One flank of a furniture actuator's gear housing is open, and a removable cover must keep spilled drinks and wet cloths off the wires inside (IP44). With x rearward from the worm's axis and z up from the screw's, in mm, the flank spans x −33.6 to 31.5 and z −19 to 36.5, its upper rear corner rounded at 30.6 radius about (0, 23); the wire room opens from x −31 to 5.9, and on to 27 above z 21.6, with its top at z 34.5. A notch in the flank's top edge, 5 mm deep and open above, runs from x 20.8 to the rear with its floor at z 36.0, and takes a tab on the cover. Bosses end 2.0 below the flank at (0, 23), with a 2.8 pilot hole, and 3.2 below it, with the housing cleared 10.9 wide to that depth, at (−23.9, 20.5) and (23.9, 25.5), where the motor's M4 screws, with 7 × 4 heads, pass through and share 360 N of worm thrust; the yearly need is 50,000.

This cover sheds water, but it also lies under the heads of the motor's screws, so their force must not bend it. It is injection moulded in PA6-GF30, whose glass limits creep under those heads, and is 2.5 mm thick.

Each screw has a cup that reaches down to its boss. The cup's floor is 1.4 mm thick and is squeezed between head and boss, so the 360 / 2 = 180 N of thrust and the tightening force pass straight through. The two outer recesses are 4.3 mm deep and sink the 4 mm heads, so a cloth does not catch on them. A third, shallower cup takes a pan-head screw at the centre. The recesses narrow from 8.5 to 7.7 mm, which lets them leave the mould.

The cover laps 1 mm over the flank's top edge and 3 mm below its foot. Behind the joint, a closed lip 2 mm wide and 1.5 mm high enters the wire room, so water that creeps in meets a step.

The part in FreeCAD (millimetres):

```python
"""Side cover. Its inner face lies on y = 0."""

from math import cos, radians, sin, sqrt, tan
import FreeCAD as App
import Part
from FreeCAD import Vector

WALL = 3
DRAFT = 1
HALF = 22
FRONT = -34
REAR = 31.5
SHOULDER = 36.5
SEAT_R = 31
WORM_Z = 23
ROOM_TOP = 34.5
BLOCK_X = 5.5
BARREL_R = 23
BOLT_R, BOLT_ANGLE = 24, 6
MOTOR_BOLTS = [(s * BOLT_R * cos(radians(BOLT_ANGLE)), WORM_Z + s * BOLT_R * sin(radians(BOLT_ANGLE))) for s in (-1, 1)]
COVER_T, COVER_FOOT, COVER_TOP, RECESS_D, TAB_X = 2.5, -22, 37.5, 8.5, (21, 26)
CUP_D, CUP_Y, HEAD_Y, BOLT_SINK = 10.5, -20, -21.4, 1.2
COVER_CUPS = [(0, WORM_Z, 0), *[(x, z, BOLT_SINK) for x, z in MOTOR_BOLTS]]
PLATE_TOP = 25
ALONG = Vector(0, 1, 0)


def outline(points, y=0):
    """A closed wire through (x, z) points at a height y."""
    corners = [Vector(x, y, z) for x, z in points]
    return Part.makePolygon(corners + corners[:1])


def tab_points(inset):
    x0, x1 = TAB_X
    z0, z1 = SHOULDER - 0.3, COVER_TOP
    return [(x0 + inset, z0 + inset), (x1 - inset, z0 + inset), (x1 - inset, z1 - inset), (x0 + inset, z1 - inset)]


def lip_points(inset):
    left, top = FRONT + WALL + 0.2 + inset, ROOM_TOP - 0.2 - inset
    foot, right, shelf = BARREL_R / 2 + inset, BLOCK_X - 0.2 - inset, HALF + inset
    end = BOLT_R - inset
    return [(left, foot), (right, foot), (right, shelf), (end, shelf), (end, top), (left, top)]


def tapered(points, height, inset, end_inset):
    return Part.makeLoft([outline(points(inset)), outline(points(end_inset), height)], True, True)


# plate, with a round shoulder at the rear
disc_r = SEAT_R - 0.5
step = Vector(sqrt(disc_r**2 - (PLATE_TOP - WORM_Z)**2), 0, PLATE_TOP)
middle = Vector(disc_r * cos(radians(15)), 0, WORM_Z + disc_r * sin(radians(15)))
crest = Vector(sqrt(disc_r**2 - (COVER_TOP - WORM_Z)**2), 0, COVER_TOP)
sides = Part.makePolygon([
    crest,
    Vector(FRONT, 0, COVER_TOP),
    Vector(FRONT, 0, COVER_FOOT),
    Vector(REAR, 0, COVER_FOOT),
    Vector(REAR, 0, PLATE_TOP),
    step,
])
profile = Part.Wire(sides.Edges + [Part.Arc(step, middle, crest).toShape()])
cover = Part.Face(profile).extrude(Vector(0, -COVER_T, 0))

# bevels along the top and the foot
for bevel in (
    [(-COVER_T, COVER_TOP - 3.5), (0.7 - COVER_T, COVER_TOP), (-COVER_T, COVER_TOP)],
    [(-COVER_T, COVER_FOOT), (0.7 - COVER_T, COVER_FOOT), (-COVER_T, COVER_FOOT + 1.5)],
):
    corners = [Vector(FRONT, y, z) for y, z in bevel]
    wedge = Part.Face(Part.makePolygon(corners + corners[:1])).extrude(Vector(REAR - FRONT, 0, 0))
    cover = cover.cut(wedge)

tab = tapered(tab_points, 4.8, 0, 4.8 * tan(radians(DRAFT)))

# splash lip round the room for the wires
slope = 1.5 * tan(radians(DRAFT))
lip = tapered(lip_points, 1.5, 0, slope).cut(tapered(lip_points, 1.5, 2, 2 - slope))

cups, recesses = [], []
for x, z, sink in COVER_CUPS:
    seat, floor = HEAD_Y + HALF + sink, CUP_Y + HALF + sink
    cups.append(Part.makeCone(CUP_D / 2, (CUP_D - 0.1) / 2, floor, Vector(x, 0, z), ALONG))
    base = Vector(x, -COVER_T, z)
    recesses.append(Part.makeCone(RECESS_D / 2, (RECESS_D - 0.8) / 2, seat + COVER_T, base, ALONG))
    recesses.append(Part.makeCylinder(4.3 / 2, floor + COVER_T, base, ALONG))

cover = cover.multiFuse([tab, lip] + cups).removeSplitter()
for recess in recesses:
    cover = cover.cut(recess)

result = cover.removeSplitter()
Part.show(result)
```
